When a plug-in unit is pushed onto a busway, two light contacts should press on the busway's earthed rails as a second path to ground beside the main earth contact. Each is fixed to a flat, painted steel plate 2 mm thick. The rail's face ends up parallel to the plate, 4 mm away, and approaches it squarely. A flat area 25 mm wide and 70 mm long is free on the plate, running along the rail. The contact has to press with at least 10 N and keep doing so through repeated plugging, in dry indoor air. 4,000 are needed a year.

A bent leaf riveted at one end fills a 4 mm gap with a single part. Phosphor bronze springs well, conducts and doesn't rust; tin keeps its surface good against the rail. The plate's paint would insulate the leaf, so the 14 x 23 mm under its flat foot must be masked and left bare. At 4,000 a year the blank is laser-cut and then formed.

The leaf is 0.8 mm thick and 14 mm wide, with two 3.1 mm rivet holes 10 mm apart. It lies flat past the rivets, then rises over 29 mm to a crest 6.3 mm above the plate, so the rail pushes it down 2.3 mm. The tip turns back toward the plate and can't catch on the rail.

The leaf's rate is about 8 N/mm. It gives 15 N after 1.8 mm, at 290 MPa, which hard bronze bears. There the tip meets the plate, and the last half millimetre is much stiffer. The final force, and any set the leaf takes, must be tested.

The part in OpenSCAD (millimetres):

```openscad
// Ground spring.

$fn = 96;

LEAF_T = 0.8;
LEAF_W = 14;
RIVET_HOLE = 3.1;
RAIL_Y = 185.5;
REAR_Y = 181.5;
LEAF_HOLES = [[0, 0], [0, 10]];
BEND_STEPS = 12;
eps = 0.01;

function heading(a, b) = atan2(b.y - a.y, b.x - a.x);
function along(a) = [cos(a), sin(a)];
function left(a) = [-sin(a), cos(a)];

// The arc that rounds corner q between p and n, shifted to the left by s.
function bend(p, q, n, r, s) =
    let (
        a0 = heading(p, q),
        a1 = heading(q, n),
        side = sign(a1 - a0),
        c = q - r * tan(abs(a1 - a0) / 2) * along(a0) + side * r * left(a0)
    )
    [for (i = [0 : BEND_STEPS])
        c + (s - side * r) * left(a0 + (a1 - a0) * i / BEND_STEPS)];

// One side of the strip, at a distance s to the left of its centre line.
function edge(points, r, s) =
    let (e = len(points) - 1)
    [
        points[0] + s * left(heading(points[0], points[1])),
        for (i = [1 : e - 1])
            each bend(points[i - 1], points[i], points[i + 1], r, s),
        points[e] + s * left(heading(points[e - 1], points[e]))
    ];

// The section of a bent strip, from its centre line.
module strip(points, t, r) {
    a = edge(points, r + t / 2, t / 2);
    b = edge(points, r + t / 2, -t / 2);
    polygon(concat(a, [for (i = [len(b) - 1 : -1 : 0]) b[i]]));
}

m = LEAF_T / 2;

difference() {
    rotate([90, 0, 90])
        linear_extrude(LEAF_W, center = true)
            strip([[m, -6], [m, 17], [RAIL_Y - REAR_Y + 2, 46], [3, 54]], LEAF_T, 2 * LEAF_T);

    for (h = LEAF_HOLES)
        translate([h.x, -eps, h.y])
            rotate([-90, 0, 0])
                cylinder(d = RIVET_HOLE, h = LEAF_T + 2 * eps);
}
```
